A cable gland's collar has to seal against the outside of a flat enclosure wall, IP67, from -25 to +55 °C. Take the collar's underside as datum. It is flat out to Ø55. A shoulder of Ø42.6 stands 3.4 mm down from it, with a 0.5 mm fillet in the corner, and lands on the wall around a 40.5 mm hole.

The seal fills the space around that shoulder and must stay on the gland before fitting. The locknut pulls with 460 N at least; the shoulder must then be hard on the wall. In tapped entries the whole gland turns while it closes, so the seal slides round under load. Squeeze should end between 20 and 30%. Quantity: 100,000 a year.

With the shoulder fixing the gap at 3.4 mm, a ring 4.5 mm thick ends up squeezed by 24%. I choose EPDM of 45 Shore A, soft enough that the squeeze should take about 390 N of the 460 available; that estimate needs a test.

The 42 mm bore stretches onto the 42.6 mm shoulder and holds itself there. Outside it is 50.5 mm, so the section is 4.25 mm wide. A narrow, tall section would roll over when the gland is turned. Even this one may tip when wet and at worst tolerances.

The bore's edges are rounded by 1.1 mm. The ring then touches the shoulder only up to its edge, and rubber isn't caught under it as it lands. The rim is a full round, and the mould parts there, which keeps flash off both sealing faces.

The model, in build123d:

```python
"""Wall seal, unsqueezed. Z = 0 is its face on the wall; the collar's underside, the brief's datum, is at Z = 4.5."""

from build123d import *

WALL_SEAL_D, WALL_SEAL_T = 50.5, 4.5
WALL_SEAL_BORE = 42  # stretched onto the stop shoulder; wide enough to stay upright when the body is screwed in
STOP_H = 3.4


def rims(builder, d):
    """The round edges of diameter d."""
    return builder.edges().filter_by(GeomType.CIRCLE).filter_by(lambda e: abs(2 * e.radius - d) < 0.01)


bore_r, flat_r = WALL_SEAL_BORE / 2, (WALL_SEAL_D - WALL_SEAL_T) / 2
with BuildPart() as seal:
    with BuildSketch(Plane.XZ):
        with BuildLine():
            flats = Polyline((flat_r, WALL_SEAL_T), (bore_r, WALL_SEAL_T), (bore_r, 0), (flat_r, 0))
            TangentArc(flats @ 1, flats @ 0, tangent=(1, 0))
        make_face()
    revolve(axis=Axis.Z)
    fillet(rims(seal, WALL_SEAL_BORE), WALL_SEAL_T - STOP_H)  # clear of the shoulder's edge

result = seal.part
```
